Air that collects in a truck radiator's top tank leaves through this part into a bleed hose of 8 mm bore, held by a clamp. The tank's port is plastic. From its face inward, it has a 14 bore to a depth of 7, with a lead-in chamfer, then an M12 × 1.5 thread to a depth of 33. A bought O-ring of 10 × 2.5 is to seal in the 14 bore. The coolant is half glycol at up to 110 °C and 2 bar. A fitter tightens the part with a common spanner. The maker's tools cannot form threads, only cut them. It needs 20,000 a year.

The low load suits the tank's own kind of plastic, so I mould it in PA6-GF30, whose life in hot glycol is to be tested, and cut the thread and the O-ring's groove afterwards.

The groove is 10 in diameter and 3.5 wide. In the 14 bore that leaves 2 for the 2.5 cord, a squeeze of 20% that does not depend on tightening. A cap of 32 stops on the port's face. The shank is 31 long and engages 24 of thread, two diameters, which is ample for plastic: 2 bar pushes with only about 31 N.

Above the cap stands a hexagon for a 12 spanner, then a spigot of 8 with a bead 0.6 high and 13 of straight seat for hose and clamp. A radius of 1 eases the spigot's root, where a pull on the hose bends it most. The bore is cored right through, 4 at the tip and wider toward the tank, so that the core pins draw out.

The model, in FreeCAD:

```python
"""Vent nipple."""

import math

import FreeCAD as App
import Part
from FreeCAD import Vector

BEAD_L = 8
THREAD = 12
SHANK_L = 31
SHANK_BORE = 5
SEAL_BORE = 10
GROOVE_W, GROOVE_END, PILOT_D = 3.5, 5, 13.7  # the O-ring's groove and the land above it, under the cap
CAP_T = 3.5
VENT_CAP = 32
NIPPLE, NIPPLE_BEAD, NIPPLE_BORE, NIPPLE_L = 8, 0.6, 4, 34  # spigot for a bleed hose of 8 bore
COLLAR_AF, COLLAR_L, ROOT_R = 12, 15, 1  # hexagon for a 12 spanner


def turned(profile):
    """A solid about z from (radius, z) corners."""
    points = [Vector(r, 0, z) for r, z in profile]
    face = Part.Face(Part.makePolygon(points + points[:1]))
    return face.revolve(Vector(0, 0, 0), Vector(0, 0, 1), 360)


def circles(shape, z):
    """The circular edges at height z."""
    return [e for e in shape.Edges if abs(e.CenterOfMass.z - z) < 0.01 and isinstance(e.Curve, Part.Circle)]


def spigot(d, bead, end):
    """The corners of a hose bead: a steep back for the clamp, a long lead-in for the hose."""
    length = BEAD_L * bead
    return [(d / 2, end - length), (d / 2 + bead, end - 0.8 * length), (d / 2 + bead, end - 0.5 * length), (d / 2 - bead / 4, end)]


def fitting(cap):
    """Cap and threaded shank, with the O-ring's groove between."""
    r, step = THREAD / 2, GROOVE_W - GROOVE_END
    groove = [(PILOT_D / 2, step), (SEAL_BORE / 2, step), (SEAL_BORE / 2, -GROOVE_END), (r, -GROOVE_END), (r, 1 - SHANK_L), (r - 1, -SHANK_L)]
    bore = [(SHANK_BORE / 2 + 0.45, -SHANK_L), (SHANK_BORE / 2, 0), (0, 0)]
    body = turned([(0, CAP_T), (cap / 2 - 0.1, CAP_T), (cap / 2, 0), (PILOT_D / 2 + 0.05, 0), *groove, *bore])
    return body.makeFillet(1, circles(body, CAP_T))


def hexagon(af, z):
    """The corners of a hexagon at height z, closed, with a corner on +x."""
    r = af / 2 / math.cos(math.pi / 6)
    points = [Vector(r * math.cos(i * math.pi / 3), r * math.sin(i * math.pi / 3), z) for i in range(6)]
    return points + points[:1]


draft = (COLLAR_L - CAP_T) * math.tan(math.radians(0.6))
low = hexagon(COLLAR_AF, CAP_T)
high = hexagon(COLLAR_AF - 2 * draft, COLLAR_L)
sides = [[low[i], low[i + 1], high[i + 1], high[i], low[i]] for i in range(6)]
collar = Part.makeSolid(Part.makeShell([Part.Face(Part.makePolygon(p)) for p in [low, high, *sides]]))

hose_end = turned([(0, COLLAR_L), (NIPPLE / 2, COLLAR_L), *spigot(NIPPLE, NIPPLE_BEAD, NIPPLE_L), (0, NIPPLE_L)])

nipple = fitting(VENT_CAP).fuse(collar).fuse(hose_end).removeSplitter()
nipple = nipple.makeFillet(ROOT_R, circles(nipple, COLLAR_L))
nipple = nipple.cut(Part.makeCone(NIPPLE_BORE / 2 + 0.4, NIPPLE_BORE / 2, NIPPLE_L))

result = nipple
Part.show(result)
```
